A quadcopter's arm is locked by a loose-running metal sleeve, which the user unscrews and slides outward along the arm; something has to halt it softly and keep it from running on toward the motor. Taking the fold's joint face as zero, the sleeve's outer end stands at 37 mm when locked and must be halted at 84 mm. That end has a bore of 49.3 mm and an outside of 52 to 53.5 mm. It slides over a metal socket, 49 mm across, that ends at 56 mm; from there on the arm is a bare 40 mm carbon tube. Expect careless shoves by gloved hands, grit and rain, and plan for 1,200 pieces a year.

Beyond 56 mm the sleeve would drop from the 49 mm socket onto the 40 mm tube, and would tilt and scratch it. One piece of EPDM therefore does two jobs: it carries on the socket's diameter, and it ends in a bead.

The body is 48.8 mm across, which leaves 0.25 mm a side in the sleeve's neck. It starts against the socket's end and runs to 84 mm. There the bead rises to 53 mm, which gives the sleeve's end face 1.35 mm to meet all round. The bead is 4 mm wide, and its outer edge is rounded by 2 mm.

Bonding needs no hole in the carbon. The 40 mm bore offers 32 mm of length, or 4,000 mm² of glue; a 100 N shove loads that by only 0.025 MPa. Rubber also spares the sleeve's finish at each stop. The part is moulded, with the mould parted at the face of the bead.

The model, in build123d:

```python
"""Sleeve stop."""

from build123d import *

TUBE_D = 40
OUTER_END = 56
SLEEVE_END = 37
SLEEVE_TRAVEL = 47
STOP_D, STOP_BEAD_D, STOP_BEAD_W = 48.8, 53, 4


def half_section(*outlines):
    """The face to revolve about Z, from (diameter, z) corners."""
    return Face(Wire.make_polygon([(d / 2, 0, z) for outline in outlines for d, z in outline]))


BEAD_Z = SLEEVE_END + SLEEVE_TRAVEL

with BuildPart() as stop:
    end = BEAD_Z + STOP_BEAD_W
    revolve(half_section([(TUBE_D, OUTER_END), (STOP_D, OUTER_END), (STOP_D, BEAD_Z), (STOP_BEAD_D, BEAD_Z), (STOP_BEAD_D, end), (TUBE_D, end)]), Axis.Z)
    fillet(stop.edges().group_by(Axis.Z)[-1].sort_by(SortBy.RADIUS)[-1], 2)

result = stop.part
```
